A robot drives up to its charger, and a sprung finger presses on this part to pass 10 A at 29 V. It happens several times a day for years, in dusty air.

The part sits in a moulded plastic pocket 40.6 mm wide, 36.2 high and 10 deep; its face should end level with the pocket's rim. The pocket's inside corners are rounded by 1.5 mm at the sides and top, and by 1 mm at the bottom. An M4 x 8 screw holds it from behind, on the pocket's centre line and 17.9 mm above its bottom. The screw first passes a 0.8 mm ring terminal and a 3 mm metal sleeve, 7 across, which bears on the part's back and carries the current.

The finger's tip is 20 mm wide and 10 high. It lands within 3 mm sideways and 5 mm in height of the screw's axis. We need 400 a year.

This is a thick conductor with one plain face, so I saw it from copper bar and nickel plate it, which keeps the face from tarnishing.

The block is 40 × 33 × 10 mm. Its thickness brings the face level with the rim. Its width leaves 0.3 mm a side in the pocket, too little for a square edge to clear the 1.5 mm corners. Bar with edges rounded to 1.5 mm solves that without machining. Above and below, 1.8 and 1.4 mm of air clear the other corners, so the sawn ends can stay square. The finger's tip reaches at most 10 mm from the screw's axis in height, and the face extends 16.5.

The M4 thread is blind, 5.5 mm deep from the back. The screw uses 8 - 3.8 = 4.2 mm of it. With the drill's run-out and its 1 mm point, which the model leaves out, 2.1 mm of copper remains, so the finger never meets a hole.

The model, in CadQuery:

```python
"""Charging contact, lying on its back: the face that the finger meets is up, at z = 0.
The screw's axis is at x = y = 0, and y is the height in the pocket."""

import cadquery as cq

N_THREAD = 15.88  # 5/8-24 UNEF, a row of the pitch table that this part doesn't use
PITCH = {3: 0.5, 4: 0.7, 5: 0.8, 6: 1, 8: 1.25, N_THREAD: 1.06, 22: 1.5, 30: 1.5}
DOCK_WALL = 3
DOCK_FILLET = DOCK_WALL / 2
CONTACT_W = 40
CONTACT_H = 33
CONTACT_T = 10
CONTACT_THREAD = 5.5  # blind, so the face stays whole


def bore(body, d, depth):
    return body.faces("<Z").workplane(origin=(0, 0, 0)).hole(d, depth)


def tapped(body, d, depth):
    """A blind thread, drilled two pitches deeper."""
    body = bore(body, d, depth)
    return bore(body, d - PITCH[d], depth + 2 * PITCH[d])


contact = (
    cq.Workplane("XY")
    .workplane(offset=-CONTACT_T)
    .box(CONTACT_W, CONTACT_H, CONTACT_T, centered=(True, True, False))
    .edges("|Y")
    .fillet(DOCK_FILLET)  # round-edged bar, which clears the pocket's corners
)

result = tapped(contact, 4, CONTACT_THREAD)
```
